On the end of an underwater arm's wrist, one piece carries two gripping jaws. The wrist's shaft ends at the datum, 23 mm across, with four M3 threads at 8.7 mm radius on two crossing lines; a fixed 36 mm collar lies 8 mm behind. An 8 mm rod comes through the centre and moves a cross pin, whose head and nut, with washers up to 9 mm across, stand out either side of the jaws; the pin's axis comes down to 7.7 mm ahead of the datum. The jaws turn 7 mm ahead of it, on axes 31 mm apart, on 4.45 mm sleeves 10.14 mm long, held by M3 x 20 button screws that must clamp the sleeves. With a full grip in mid-jaw each axis carries up to 600 N. Folded, the arm's base leaves a radius of 21 mm. It works in sea water; 200 are made a year.

Two crossed slots make this part. It is turned from aluminium 6061-T6 to 40 mm, milled, and hard anodised against the sea.

A 23.05 mm socket, 7.7 mm deep, centres the head on the shaft. Its 2 mm floor is screwed down with countersunk screws, whose heads lie in the slots and out of the jaws' way.

The first slot, 10.2 mm wide, takes the jaws. Anodising closes it slightly, so the 10.14 mm sleeves slide in and the pivot screws pull the walls onto them. The second slot, 13 mm wide, runs across it and clears the cross pin's ends. Together they leave four lugs, and each bears about 300 N.

Each pivot screw has a thread in one lug and a 3.1 mm hole in the other. Its head lies in a recess that leaves 3.9 mm of wall. With 1 mm more wall the 5.7 mm head would stand out of the 40 mm body to a radius of 21.03 mm, and the folded arm's base leaves only 21 mm. At this depth the head stays within 20.6 mm, and the screw's other end within 20.1 mm. The lugs end in a 4.5 mm radius above the axes, so the jaws swing free.

The part in build123d (millimetres):

```python
"""Wrist head. z = 0 is the socket's open rim, 7.7 mm behind the datum (the shaft's end); z runs toward the jaws.

HEAD_AT, SPINDLE_END (the datum), HEAD_FLOOR and PIVOT_AT are stations along the arm.
"""

from build123d import *

COLLAR_D, WAIST_D = 40, 36
COLLAR_R = COLLAR_D / 2
BLEND = 1.5  # radius at both ends of a 45 degree step
STEP = (COLLAR_D - WAIST_D) / 2
PLAY = 0.05  # added to the shaft's diameter for the socket
HEAD_AT, HEAD_FLOOR, PIVOT_AT = 127.3, 137, 142
SINK_D, M3_HOLE = 6.72, 3.2  # for ISO 10642 M3
JOURNAL_D = 23
ROD_D = 8
SPINDLE_END = 135
HEAD_SCREW_R = 8.7
HEAD_NECK = 2.5
PIVOTS, LUG_R, JAW_SLOT, CROSS_SLOT = 31, 4.5, 10.2, 13
PIVOT_SINK_D = 6.5
PIVOT_SINK_AT = 9  # from the middle to the recess's floor, so that the screw's head clears the folded arm's base
SLEEVE_BORE = 3.1
LOW, HIGH = (Align.CENTER, Align.CENTER, Align.MIN), (Align.CENTER, Align.CENTER, Align.MAX)


def half_section(*corners):
    """Sketch of a turned piece from corners (diameter, z); a third figure chamfers that corner, or rounds it if negative."""
    spots = [Vector(c[0] / 2, c[1]) for c in corners]
    points = []
    for k, corner in enumerate(corners):
        ways = [(spots[n % len(spots)] - spots[k]).normalized() for n in (k - 1, k + 1)]
        points += [spots[k] + way * corner[2] for way in ways] if corner[2:] and corner[2] > 0 else [spots[k]]
    with BuildSketch() as section:
        with BuildLine():
            Polyline(*points, close=True)
        make_face()
        for spot, corner in zip(spots, corners):
            if corner[2:] and corner[2] < 0:
                fillet(section.vertices().sort_by_distance(spot)[0], -corner[2])
    return Plane.XZ * section.sketch


def head_section():
    z = lambda station: station - HEAD_AT
    top = z(PIVOT_AT + LUG_R)
    return half_section((JOURNAL_D + PLAY, 0, 0.3), (WAIST_D, 0, 0.2), (WAIST_D, HEAD_NECK, -BLEND), (COLLAR_D, HEAD_NECK + STEP, -BLEND), (COLLAR_D, top),
                        (ROD_D + 0.5, top), (ROD_D + 0.5, z(SPINDLE_END)), (JOURNAL_D + PLAY, z(SPINDLE_END)))


floor, pivot = HEAD_FLOOR - HEAD_AT, PIVOT_AT - HEAD_AT
with BuildPart() as head:
    revolve(head_section(), axis=Axis.Z)
    with BuildSketch(Plane.XZ):
        with Locations((0, pivot)):
            Rectangle(2 * COLLAR_D, 2 * LUG_R, align=(Align.CENTER, Align.MIN))
            SlotCenterToCenter(PIVOTS + 0.02, 2 * LUG_R + 0.02, mode=Mode.SUBTRACT)
    extrude(amount=COLLAR_R, both=True, mode=Mode.SUBTRACT)
    with Locations((0, 0, floor)):
        Box(2 * COLLAR_D, JAW_SLOT, COLLAR_R, align=LOW, mode=Mode.SUBTRACT)
        Box(CROSS_SLOT, 2 * COLLAR_D, COLLAR_R, align=LOW, mode=Mode.SUBTRACT)
        with PolarLocations(HEAD_SCREW_R, 4):
            CounterSinkHole(M3_HOLE / 2, SINK_D / 2, HEAD_FLOOR - SPINDLE_END, 90)
    with Locations(Plane((0, 0, pivot), x_dir=(1, 0, 0), z_dir=(0, -1, 0))):
        with GridLocations(PIVOTS, 1, 2, 1):
            Cylinder(3 / 2, COLLAR_R, align=HIGH, mode=Mode.SUBTRACT)
            Cylinder(SLEEVE_BORE / 2, COLLAR_R, align=LOW, mode=Mode.SUBTRACT)
            with Locations((0, 0, PIVOT_SINK_AT)):
                Cylinder(PIVOT_SINK_D / 2, COLLAR_R, align=LOW, mode=Mode.SUBTRACT)

result = head.part
```
